- Holds a pallet shuttle's side plate upright when the lift guides and wheels mounted on it push its top inward.
- Spans 76 mm between two parallel upright plates: the 10 mm side plate and an 8 mm motor plate.
- Heights from the rails' underside: with the chain tensioners fully in, chain may come up to 88 mm below the brace and down to 126.5 mm above it.
- Along the cart, from the brace's centre line: sprocket teeth 12 mm away on one side, a chain on its sprocket 14.5 mm away on the other.
- Moment to carry, in the upright plane across the cart: up to 630 N m.
- Indoors, in a coated frame.
- 600 a year.

Height resists this moment best, but the chains leave only 38.5 mm of it. I take 37 mm, from 89 to 126 mm, and get the rest of the section from thickness. At 15 mm the section modulus is 15 × 37²/6 = 3420 mm³, so 630 N m gives 184 MPa. That is about half the yield of S355 and leaves something for the weld corners, which are the weak spot.

The 15 mm also keeps 4.5 mm from the nearer sprocket's teeth. The piece is a plain rectangle 76 mm long, laser cut from plate and welded at both ends. It has no holes, because nothing is fastened to it or runs through it.

The part in build123d (millimetres):

```python
"""Side brace."""

from functools import cache
from build123d import *

HULL_W = 744
SIDE_T = 10
PLATE = 8
SIDE_X = HULL_W / 2
INNER_X = SIDE_X - SIDE_T
BRACE_Z = (89, 126)
BRACE_T = 15
LIFT = dict(x=-268, y=114.6, z=96, side=-1, flange=130, body=128, length=170, pilot=110, bolts=102.5, screw=8, shaft=32, out=82, key=63, motor=140, ratio=280, phase=3.5)
LIFT_SLIDE_T = 10
LIFT_PLATE_X = LIFT["x"] - LIFT_SLIDE_T - PLATE


@cache
def make_side_brace():
    """From the left side plate to the lift motor plate.

    x runs across the cart from its middle, y up from the rails' underside, z along the cart from the brace's centre line.
    """
    with BuildPart() as brace:
        with BuildSketch():
            with Locations((-INNER_X, BRACE_Z[0])):
                Rectangle(INNER_X + LIFT_PLATE_X, BRACE_Z[1] - BRACE_Z[0], align=Align.MIN)
        extrude(amount=BRACE_T / 2, both=True)
    return brace.part


result = make_side_brace()
```
